Pairs of these hold the ends of hydraulic cylinders that push out the links of a glass loader. The cylinder's eye is 28 mm wide and 66 mm across and turns on a 30 mm pin, whose axis lies 60 mm off the flat face of an 80 mm wide steel tube with 10 mm corner radii; the pin's head and washer are 42 mm across. Each cylinder pushes with up to 106 kN and pulls with 72 kN, shared by the two lugs of a pair, at 19 to 68 degrees to the tube's face, and the yearly need is 160.

Half of 106 kN reaches each lug, so 53 kN presses on the pin hole. In 15 mm plate that is 53,000 / (30 x 15) = 118 MPa, which suits S355.

The thickness also fits the tube. With 30 mm between the pair, the outer faces stand 30 mm from the tube's middle, just where its flat ends and the corner begins.

At the shallowest angle the push tips the lug along the tube with 50 kN x 60 mm = 3 kN m. The foot is therefore spread to 150 mm, where bending is about 53 MPa. The head is rounded to a 35 mm radius, which seats the 42 mm pin head and leaves 20 mm of steel beside the hole.

The outline is laser-cut, the hole reamed for the pin, and the straight foot welded to the tube. One shape serves both ends of the cylinder.

CAD program (CadQuery, mm):

```python
"""Reach lug."""

import math
import cadquery as cq

PIN_D = 30
REACH_LUG_H, REACH_LUG_T = 60, 15
EYE_R = 35
FOOT_Y, FOOT_R = 65, 10

# direction from each circle's centre to where the sloping flank touches it
normal = math.atan2(REACH_LUG_H, -FOOT_Y) - math.acos((FOOT_R - EYE_R) / math.hypot(FOOT_Y, REACH_LUG_H))


def foot(angle):
    return FOOT_Y + FOOT_R * math.cos(angle), -REACH_LUG_H + FOOT_R * math.sin(angle)


foot_mid, foot_top = foot(normal / 2), foot(normal)
eye = (EYE_R * math.cos(normal), EYE_R * math.sin(normal))

result = (
    cq.Workplane("YZ")
    .moveTo(FOOT_Y + FOOT_R, -REACH_LUG_H)
    .threePointArc(foot_mid, foot_top)
    .lineTo(*eye)
    .threePointArc((0, EYE_R), (-eye[0], eye[1]))
    .lineTo(-foot_top[0], foot_top[1])
    .threePointArc((-foot_mid[0], foot_mid[1]), (-FOOT_Y - FOOT_R, -REACH_LUG_H))
    .close()
    .extrude(REACH_LUG_T / 2, both=True)
    .faces(">X")
    .workplane(origin=(0, 0, 0))
    .hole(PIN_D)
)
```
